- Encloses the belt drive under a drone's granule spreader and carries the lower end of the disc's shaft. 3,000 a year.
- Datum: the shaft's axis and the underside of the base plate; depths downward, y toward the motor.
- Belt: 9 mm wide, down to 11 mm deep. It runs round a pulley on the shaft, 15.2 mm in radius over the belt, whose hub, 9 mm in radius, reaches 16.5 mm deep, and one on the motor at y 112, down to 12.5 mm. Round the latter, 12.5 mm from the motor's axis, the heads of the motor's four M3 screws stand 1.7 mm deep, 5.7 mm across; they slide 1 mm each way along y when the belt is tensioned.
- Bearing: 8 x 16 x 5 mm, from 18.5 to 23.5 mm deep; its outer ring must be free to slide endways. Below it sits a 16 x 4 mm lip seal.
- Screw places in the plate: (±23.5, 76) and (±34, 110).
- A rib under the plate, 1.5 mm deep, locates the cover from inside: it runs round the shaft and along both sides to y 87, its outside 16.4 mm from the centre line.
- The disc's vanes turn 29 mm deep, from radius 26 outward. Round the shaft, its hub comes up to 30 mm deep. Grains up to 6 mm fall past on both sides and must not jam.
- Belt pull: about 105 N at peak.
- Abrasive, damp fertiliser.

Grains must pass between cover and vanes, so the cover is shallow where the vanes run: 15.5 mm, which leaves 13.5 mm, more than two of the largest grains. Only round the shaft, inside the vanes' inner radius, does it go deeper, with a cup and a boss for bearing and seal.

In plan it is a slot 37 mm wide that takes little of the granules' path. It follows the belt closely round the shaft; at the motor it stands nearly 10 mm off the belt, and needs that width for the heads of the motor's screws. Inside, the belt has just over 1 mm at each side of the large pulley. Edges are rounded so that grains slide off.

The bearing's seat is 16.06 mm, a slip fit, because the bearing must float. The seal's seat below is slightly under 16 mm and holds it by a press fit. A 2.5 mm weep hole lets water out.

PA6-GF30 resists fertiliser and is stiff enough for the bearing. The cover is moulded in a two-plate mould with walls of about 2 mm, and only the bearing's seat is machined. Four screw ears, 3 mm thick, lie flat on the base plate.

The part in CadQuery (millimetres):

```python
"""Belt cover. Z points up the shaft's axis; the underside of the base plate is at z = 98."""

import cadquery as cq

DRAFT = 1  # degrees, on moulded walls
RIB_DRAFT = 0.6
WALL = 3  # of the screw ears
WEEP_D = 2.5
BASE_Z = 98
BELT_CENTRES = 112.17
DISC_MOTOR_D = 60
COVER_R, COVER_Z, CUP_Z = 18.5, 82.5, 77.5  # 13.5 over the vanes, twice the largest grain; deeper only round the shaft
COVER_SCREWS = [(side * x, y) for x, y in ((23.5, 76), (DISC_MOTOR_D / 2 + 4, 110)) for side in (-1, 1)]
LOWER_BEARING_Z = 74.5
BEARING_D = 16
BEARING_SEAT = BEARING_D - 0.08
SEAT_CORE = 15.4
BEARING_SHOULDER = 13.5
FLOATING_SEAT = BEARING_D + 0.06  # the lower bearing slides in it
SEAT_MOUTH = 16.7  # the lead-in
LIP_SEAL = (10, 16, 4)
LOWER_SEAT_Z = LOWER_BEARING_Z - 0.5  # the upper bearing alone locates the shaft
LIP_SEAL_Z = LOWER_SEAT_Z - 1 - LIP_SEAL[2]


def post(places, z0, z1, d, lean=0):
    """Round bosses or holes, d across at z0 and narrowing toward z1."""
    return cq.Workplane("XY", origin=(0, 0, z0)).pushPoints(places).circle(d / 2).extrude(z1 - z0, taper=lean)


def countersink(z, way):
    """A 90 degree lead-in, SEAT_MOUTH across at z."""
    return post([(0, 0)], z, z + way * (SEAT_MOUTH - SEAT_CORE) / 2, SEAT_MOUTH, 45)


def cover_outline(inset=0.0):
    width = 2 * (COVER_R - inset)
    return cq.Workplane("XY", origin=(0, BELT_CENTRES / 2, BASE_Z)).slot2D(BELT_CENTRES + width, width, 90)


cup = post([(0, 0)], BASE_Z, CUP_Z, 2 * COVER_R, DRAFT).faces("<Z").edges().fillet(3)

cover = cover_outline().extrude(COVER_Z - BASE_Z, taper=DRAFT).faces("<Z").edges().fillet(3).union(cup)
for x, y in COVER_SCREWS[1::2]:
    cover = cover.union(cq.Workplane("XY", origin=(0, y, BASE_Z)).slot2D(2 * x + 9, 9).extrude(-WALL))

cover = (
    cover.cut(cover_outline(2).extrude(COVER_Z + 2.2 - BASE_Z, taper=DRAFT))
    .cut(post([(0, 0)], BASE_Z, CUP_Z + 2.2, 2 * (COVER_R - 2), DRAFT))
    .union(post([(0, 0)], CUP_Z + 1, LIP_SEAL_Z, BEARING_D + 5, DRAFT))
    .cut(post([(0, 0)], LOWER_SEAT_Z, CUP_Z + 3, FLOATING_SEAT))
    .cut(countersink(CUP_Z + 2.2, -1))
    .cut(post([(0, 0)], LIP_SEAL_Z, LOWER_SEAT_Z, BEARING_SHOULDER))
    .cut(post([(0, 0)], LIP_SEAL_Z, LIP_SEAL_Z + LIP_SEAL[2], BEARING_SEAT, RIB_DRAFT))
    .cut(countersink(LIP_SEAL_Z, 1))
    .cut(post(COVER_SCREWS, BASE_Z, BASE_Z - WALL, 3.2))
    .cut(post([(0, BEARING_D / 2 + 5)], CUP_Z, CUP_Z + 3, WEEP_D))
)

result = cover
```
